Under a floor machine's lid lie its battery and electronics. The level part of the lid needs a seal against rain and hosing on three sides; other strips take over where the lid begins to slope.

Datum: middle of the housing, midway between its side walls, x to the right.

- Seat: a level ledge along the left, inward to x = -172, and level ribs at both ends, from y = ±228 to ±255.
- Closed lid: 3.5 mm above the seat, with edges at x = -197 and y = ±245.
- Fixed roof panels: begin at y = ±247, also 3.5 mm above the ribs.
- Handover to the sloping strips: x = 94, at both ends. They are cut square and fall at 29°.
- One hand latch closes the lid, so the seal must yield easily.
- Opened daily; 200 needed a year.

Soft foam suits a seal that one hand latch has to close; its cells must be closed, or it soaks up the rain. I make it 5 mm thick, so the 3.5 mm gap squeezes it by 30 %.

Strips butted at the corners would leave two joints where water collects. I die-cut the three sides as one C, 292 mm by 498 overall, open toward the slope. The next strips begin at x = 94. If the C stopped there too, this joint would leak: both strips end square, so the slope opens a notch between them, still 1.8 mm wide at the top under the closed lid. Each free end therefore runs on by 3 mm, to x = 97; at the top of the unsqueezed foam the notch takes 2.8 mm of that (5 x tan 29°). The C is glued down first. Each sloping strip is then pushed up to x = 94 and presses the spare foam back, so that it fills the notch.

The strip is 10 mm wide. On the left it lies wholly under the lid, from x = -195 to -185. At the ends it runs from y = 239 to 249, so the lid presses on 6 mm of it, 2 mm bridge the gap, and the last 2 mm sit under the roof panel. The open joint between lid and panel therefore has foam right beneath it.

The model, in build123d:

```python
"""Lid gasket. Foam on the ledge and the ribs, drawn unsqueezed; z = 0 is the seat"""

from math import atan2, tan
from build123d import *

SKIN_T = 1.9
HOOD_X = 210
ROOF_Z = 521
LID_LEFT = -197
LID_RIDGE = 95
LID_KNEE_Z = 457
GASKET_T = 5
GASKET_GAP = 3.5
GASKET_W = 10
GASKET_Y = 249
END_SPARE = 3  # the sloping strips press it back, and it fills the notch between the square ends
LEDGE_Z, LID_SLOPE = ROOF_Z - SKIN_T - GASKET_GAP, atan2(ROOF_Z - LID_KNEE_Z, HOOD_X - LID_RIDGE)
BOW_RIDGE = LID_RIDGE - (ROOF_Z - LEDGE_Z) * tan(LID_SLOPE / 2)

x0, x1, y, w = LID_LEFT + 2, BOW_RIDGE + END_SPARE, GASKET_Y, GASKET_W
with BuildPart() as gasket:
    with BuildSketch():
        Polygon((x0, -y), (x1, -y), (x1, w - y), (x0 + w, w - y), (x0 + w, y - w), (x1, y - w), (x1, y), (x0, y), align=None)
    extrude(amount=GASKET_T)

result = gasket.part
```
